- Carries both arms of a service robot on top of its spine. Datum: the plate's centre, x toward the arms.
- Below: the spine, with M8 threads at x ±50, y ±30 mm. The cable loom comes up through its middle.
- Above: two upright cheeks, 98 mm wide and 12 mm thick, centred at x ±144, each with M6 threads at y ±31 in its lower edge.
- Each cheek brings 120 N downward and 50 N m when its arm is stretched out sideways. Both may do so at once.
- A circuit board with 3.2 mm holes, 54 × 80 mm apart, stands on posts centred at x 96.
- 50 a year.

Everything here bolts to one flat face or the other, so a flat plate does it: 300 × 98 mm, laser-cut from 12 mm 6061-T6, then drilled, tapped and anodised.

The loom needs a way through the middle. A window of 60 × 44 mm fits between the heads of the four M8 screws. It is also the weakest section: 54 mm of width remains. An arm brings 50 N m at the cheek and about 61 N m at the spine's screws. With both arms out, 61,000 / (54 × 12² / 6) = 47 MPa, far below the alloy's yield, and that ignores any help from the frame above. Left as the laser cuts them, the window's rims would be sharp and could chafe the loom, so both have a 1 mm chamfer, cut before the plate is anodised. It takes less than 1% off the section's strength.

The cheeks are screwed from below through 6.6 mm holes, so their seats stay flat and square. Four M3 threads take the board's posts directly.

The part in FreeCAD (millimetres):

```python
"""Shoulder plate; the origin is the middle of its underside, and z points up."""

import FreeCAD as App
import Part
from FreeCAD import Vector

CLEAR = {2: 2.4, 2.5: 2.9, 3: 3.4, 4: 4.5, 5: 5.5, 6: 6.6, 8: 9, 10: 11}
X = Vector(1, 0, 0)
Z = Vector(0, 0, 1)
BOTH = (1, -1)  # the robot's left (+x), then its right
SPINE_PORTS = (50, 30)
FRAME = (300, 98)
FRAME_T = 12
WINDOW = (60, 44)
CHEEK_SCREW = 31
LOOM_EDGE = 1  # chamfer on both rims of the window, so that they don't chafe the loom
POWER_BOARD_X = 96
POWER_BOARD_HOLES = (27, 40)


def corners_of(x, y, z=0.0):
    return [Vector(i * x, j * y, z) for i in BOTH for j in BOTH]


def rounded_box(x, y, z, radius):
    box = Part.makeBox(x, y, z, Vector(-x / 2, -y / 2, 0))
    return box.makeFillet(radius, [e for e in box.Edges if abs(e.CenterOfMass.z - z / 2) < 0.01])


def down_through(t, points, d):
    return [Part.makeCylinder(d / 2, t + 1, Vector(p.x, p.y, t + 0.5), -Z) for p in points]


def cheek_screws(z=0.0):
    return corners_of((FRAME[0] - FRAME_T) / 2, CHEEK_SCREW, z)


def shoulder_plate_holes():
    return [
        *down_through(FRAME_T, corners_of(*SPINE_PORTS), CLEAR[8]),
        *down_through(FRAME_T, cheek_screws(), CLEAR[6]),
        # tapped M3
        *down_through(FRAME_T, [p + X * POWER_BOARD_X for p in corners_of(*POWER_BOARD_HOLES)], 3),
    ]


plate = rounded_box(*FRAME, FRAME_T, 3).cut(rounded_box(*WINDOW, FRAME_T, 12))
rims = [
    e for e in plate.Edges
    if e.BoundBox.ZLength < 0.01
    and abs(e.CenterOfMass.x) < WINDOW[0] / 2 + 0.01
    and abs(e.CenterOfMass.y) < WINDOW[1] / 2 + 0.01
]
plate = plate.makeChamfer(LOOM_EDGE, rims)
plate = plate.cut(shoulder_plate_holes())

result = plate
Part.show(result)
```
